- Props the long edge of a plate stacker's datum plate between two corner posts that stand 398 mm apart.
- Datum: the post's axis, on top of the shelf below.
- Shelf: 1.5 mm sheet with a 5.5 mm hole on the axis, open to a screwdriver from below. Its flat begins 8.5 mm from the axis on the reader's side, where it bends down.
- Datum plate: underside 49 mm above the shelf, the same as at the corner posts. An M3 countersunk head lies flush in it, 6.8 mm from the axis. Another part stands on the plate directly above, so nothing can be fitted from there.
- Load: 65 N downward, one magazine with a full stack.
- 15–35 °C, wiped with 70% ethanol.
- One per machine, 200 a year.

This post only has to push upward, and it can only be fixed from one end. The plate's upper side is occupied, so I leave the top plain and tap the bottom M5. The thread is 11 mm deep; an M5 × 10 screw through the 1.5 mm shelf engages 8.5 mm of it.

It is turned from 6061 aluminium bar and anodised. Length is what matters: 49 mm, equal to the corner posts, so that the plate neither bows up nor hangs free.

The diameter comes from the room. The shelf's flat starts 8.5 mm from the axis, so 16 mm stands on it with 0.5 mm to spare, while 20 mm would overhang the bend. Strength does not decide it: 65 N on the 153 mm² foot ring is 0.4 MPa.

The flat top passes over the flush screw head without touching anything proud. Both ends have 0.5 mm chamfers.

CAD program (CadQuery, mm):

```python
"""Middle post."""

import cadquery as cq

SHELF_Z = 103
MID_POST_D = 16
MID_POST_TAP = 11
SEAT_Z = 158
DATUM_T = 6
POST_H = SEAT_Z - DATUM_T - SHELF_Z
PITCH = {2: 0.4, 3: 0.5, 4: 0.7, 5: 0.8, 6: 1}


def tap(d, depth):
    """A blind thread, its core drilled three pitches deeper."""
    thread = cq.Workplane("XY").circle(d / 2).extrude(depth)
    core = cq.Workplane("XY").circle((d - PITCH[d]) / 2).extrude(depth + 3 * PITCH[d])
    return thread.union(core)


post = (
    cq.Workplane("XY")
    .circle(MID_POST_D / 2)
    .extrude(POST_H)
    .faces("<Z or >Z")
    .edges()
    .chamfer(0.5)
    .cut(tap(5, MID_POST_TAP))
)

result = post
```
